- Covers the air opening at one end of a chiller's lower housing. At the front it holds the filter; turned round, it serves the rear. It tips 90 degrees outward by hand, without tools.
- Datum, mm: centre, bench, end wall's face (forward).
- Pivot pins on the base's arms: 4 diameter, 98.4 to 104.5 off centre, 15 up, 17 forward. The arms: 96.5 to 98 off centre, 10 to 30 up, reaching 22 forward, their front ends rounded to radius 5 about the pins.
- End wall: magnetic steel, top 280 up, solid 48 to 93 off centre above 227; vents 140 wide, 58 to 212 up.
- Filter mat: 146 x 176 x 10, middle 138 up, pulled out by a finger when open.
- Drain screw: 24 across, 241 up, reaching 22.5 forward.
- Side panels: 220 across, 9 to 285 up, edges 1 forward.
- Deck front: 10 behind the datum; cover the gap above the end wall.
- Bezel: from 306 up.
- Vertical drips, ethanol wiping; no 12 mm finger may enter.
- 4,000 a year.

Louvres, filter frame, hinge and magnet seats would be many pieces in sheet. At 4,000 a year one PC-ABS moulding with a 3 mm face pays for its tool.

Thirteen slots, 8.2 mm high at the mouth, face the filter and keep a finger out. Their louvres rise 4.7 mm over 13 mm inward, so drips run back outside. Above them the face is closed, in front of the drain screw.

The hinge forks are 4.3 mm wide and open to the rear: the grille is pushed onto its pins from the front. A screw in a 2.3 mm hole drilled from below then shuts each fork.

Two posts take 8 x 3 mm magnets in seats 2.7 mm deep, so the magnets touch the steel first. The filter frame stops 0.3 mm short of the wall and has a finger notch.

A square rear heel would swing sqrt(15² + 6²) = 16.2 mm about the pin, and the side panels begin at 16. I bevel it.

A tongue at the top reaches to 0.5 mm from the deck and covers the gap.

The model, in build123d:

```python
"""Grille, as fitted at the front. x = 0 is the centre and z = 0 the bench; y runs rearward from the grille's face, so the end wall's face is at y = 26."""

import math
from build123d import *

WIDTH = 220
SHEET = 1.5
WALL = 3
END = 25
CORNER = 6
SKIRT_Z = 9
LOWER_Z = 285
WAIST_X, WAIST_Y = 95, 36
HALF = WIDTH / 2
GRILLE_Y, GRILLE_DRAFT, GRILLE_NOTCH = END - 1, 3, (72, 58, 14)  # notch: half widths and height
SLOTS, SLOT_Z, SLOT_PITCH, SLOT_MOUTH, SLOT_DEPTH, SLOT_ROOT = 13, 225.5, 13.7, 8.2, 13, (1, 3.5)
PIVOT_Y, PIVOT_Z, PIN_D, PIN_PLAY, KNUCKLE_XS, KNUCKLE_TOP = 9, 15, 4, 0.15, (98.5, 101.5, 105.9), 21
KEEPER_X = 102
KEEPER_Y = PIVOT_Y + 3.6
MAGNET_X, MAGNET_Z, MAGNET_D, MAGNET_H = 64, 262, 8, 3
FILTER_W, FILTER_H, FILTER_T, FILTER_Y, FILTER_Z, FILTER_TAB_X = 146, 176, 10, END + 0.7, 138, -35
DRAFT = 1
SMALL_PILOT = 2.3
WALL_Y = END + 1
BASE_X = WAIST_X + 2 * SHEET
UP = (0, 0, 1)
BACK = (0, 1, 0)


def at(x, y, z, way=UP):
    return Plane((x, y, z), z_dir=way).location


def front(y):
    """The plane at y as seen from the front; it faces the viewer."""
    return Plane.XZ.offset(-y)


def block(x0, x1, y0, y1, z0, z1):
    return Solid.make_box(x1 - x0, y1 - y0, z1 - z0, Plane((x0, y0, z0)))


def turned(outline, flats=0):
    """A piece turned to its outline, from hexagon bar if it has flats."""
    with BuildPart() as piece:
        with BuildSketch(Plane.XZ):
            Polygon(*[(d / 2, z) for d, z in outline], align=None)
        revolve(axis=Axis.Z)
        if flats:
            with BuildSketch():
                RegularPolygon(flats / 2, 6, major_radius=False)
            extrude(amount=100, both=True, mode=Mode.INTERSECT)
    return piece.part


def end_outline(low, top, notch, foot_radius):
    """The grille's outline, with the notch in its lower edge."""
    wide, narrow, high = notch
    with BuildSketch() as outline:
        with BuildLine():
            Polyline((-HALF, top), (-HALF, low), (-wide, low), (-narrow, low + high), (narrow, low + high), (wide, low), (HALF, low), (HALF, top), close=True)
        make_face()
        fillet([v for v in vertices() if v.Y == top], CORNER)
        fillet([v for v in vertices() if abs(v.X) == HALF and v.Y == low], foot_radius)
        fillet([v for v in vertices() if abs(v.X) in (wide, narrow)], 5)
    return outline.sketch


def drafted(outline, y, depth, inset=0, draft=DRAFT):
    """The outline, less the inset, drawn from y toward the front."""
    with BuildPart() as body:
        with BuildSketch(front(y)):
            add(outline)
            if inset:
                offset(amount=-inset, kind=Kind.INTERSECTION)
        extrude(amount=depth, taper=draft)
    return body.part


def grille_outside():
    with BuildPart() as body:
        add(drafted(end_outline(SKIRT_Z, LOWER_Z, GRILLE_NOTCH, 1.5), GRILLE_Y, GRILLE_Y, draft=GRILLE_DRAFT))
        fillet(body.faces().sort_by(Axis.Y)[0].edges(), 1)
        with BuildSketch(Plane.YZ):
            with Locations(*[(0, SLOT_Z - k * SLOT_PITCH) for k in range(SLOTS)]):
                Polygon((0, 0), (0, -SLOT_MOUTH), (SLOT_DEPTH, -SLOT_ROOT[1]), (SLOT_DEPTH, -SLOT_ROOT[0]), align=None)
        extrude(amount=HALF, both=True, mode=Mode.SUBTRACT)
    return body.part


def moulded_grille():
    inside, reach = front(WALL), GRILLE_Y - WALL
    with BuildPart() as room:
        add(drafted(end_outline(SKIRT_Z, LOWER_Z, GRILLE_NOTCH, 1.5), GRILLE_Y, reach, WALL, GRILLE_DRAFT))
        with BuildSketch(front(GRILLE_Y)):  # the foot is open at the pivots
            with Locations((-WAIST_X, SKIRT_Z), (WAIST_X, SKIRT_Z)):
                Rectangle(21, 12)
        extrude(amount=reach, taper=DRAFT)
        for high, deep in ((14, 14.5), (2.8, reach)):  # knuckles, each with a rib that takes side loads at the arm's root
            with BuildSketch(inside):
                with Locations(*[(side * (KNUCKLE_XS[0] + 7), KNUCKLE_TOP - high / 2) for side in (-1, 1)]):
                    Rectangle(14, high)
            extrude(amount=-deep, taper=0.5, mode=Mode.SUBTRACT)
        with BuildSketch(Plane.YZ):  # louvres
            with Locations(*[(0, SLOT_Z - k * SLOT_PITCH) for k in range(SLOTS)]):
                Polygon((0, -SLOT_MOUTH), (0, -SLOT_MOUTH - 2.7), (SLOT_DEPTH, -SLOT_ROOT[1] - 2.7), (SLOT_DEPTH, -SLOT_ROOT[1]), align=None)
        extrude(amount=HALF, both=True, mode=Mode.SUBTRACT)
    with BuildPart() as frame:  # round the filter mat, up to the end wall
        with BuildSketch(inside):
            with Locations((0, FILTER_Z)):
                Rectangle(FILTER_W + 3, FILTER_H + 3)
        extrude(amount=WALL - FILTER_Y, taper=0.5)
        with BuildSketch(front(FILTER_Y)):
            with Locations((0, FILTER_Z)):
                Rectangle(FILTER_W, FILTER_H)
        extrude(amount=FILTER_Y - WALL, taper=0.5, mode=Mode.SUBTRACT)
        with BuildSketch(front(FILTER_Y)):  # notch for a finger
            with Locations((FILTER_TAB_X, FILTER_Z + FILTER_H / 2)):
                Rectangle(30, 10)
        extrude(amount=FILTER_T, taper=DRAFT, mode=Mode.SUBTRACT)
    with BuildPart() as grille:
        add(grille_outside())
        add(room.part - frame.part, mode=Mode.SUBTRACT)
        add(frame.part & block(-HALF, HALF, GRILLE_Y, FILTER_Y, SKIRT_Z, LOWER_Z))
        with BuildSketch(front(GRILLE_Y)):  # tongue over the gap above the end wall
            with Locations((0, LOWER_Z - WALL / 2)):
                Rectangle(2 * WAIST_X - 2, WALL)
        extrude(amount=GRILLE_Y - WAIST_Y + 0.5, taper=DRAFT)
        r = PIN_D / 2 + PIN_PLAY
        with BuildSketch(Plane.YZ.offset(BASE_X), Plane.YZ.offset(-KNUCKLE_XS[1])):  # forks
            with Locations((PIVOT_Y, PIVOT_Z)):
                Circle(r)
                Polygon((0, r), (0, -r), (reach, -r - 0.3), (reach, r + 0.3), align=None)
        extrude(amount=KNUCKLE_XS[1] - BASE_X, mode=Mode.SUBTRACT)
        with BuildSketch(front(GRILLE_Y)):
            with Locations(*[(side * sum(KNUCKLE_XS[1:]) / 2, PIVOT_Z) for side in (-1, 1)]):
                Rectangle(KNUCKLE_XS[2] - KNUCKLE_XS[1] + 0.5, 2 * r + 0.5)
        extrude(amount=reach, taper=0.55, mode=Mode.SUBTRACT)
        with BuildSketch(Plane.YZ.offset(WAIST_X), Plane.YZ.offset(-HALF)):  # the heel swings clear of the side panels
            Polygon((GRILLE_Y - 1.2, SKIRT_Z), (GRILLE_Y, SKIRT_Z), (GRILLE_Y, PIVOT_Z - 2), align=None)
        extrude(amount=HALF - WAIST_X, mode=Mode.SUBTRACT)
        seat = WALL_Y - MAGNET_H
        with Locations(*[at(x, 0, MAGNET_Z, BACK) for x in (-MAGNET_X, MAGNET_X)]):
            add(turned([(6, WALL), (11.6, WALL), (11, WALL_Y - 0.3), (MAGNET_D + 0.1, WALL_Y - 0.3), (MAGNET_D + 0.1, seat), (6.6, seat)]))
    return grille.part


def keeper_places():
    """A screw from below closes each fork behind its pin."""
    z = SKIRT_Z + (GRILLE_Y - KEEPER_Y) * math.tan(math.radians(GRILLE_DRAFT))
    return [Pos(x, KEEPER_Y, z) * Rot(X=180 - GRILLE_DRAFT) for x in (-KEEPER_X, KEEPER_X)]


with BuildPart() as grille:
    add(moulded_grille())
    with Locations(*keeper_places()):
        Cylinder(SMALL_PILOT / 2, 2 * (KNUCKLE_TOP - SKIRT_Z), mode=Mode.SUBTRACT)

result = grille.part
```
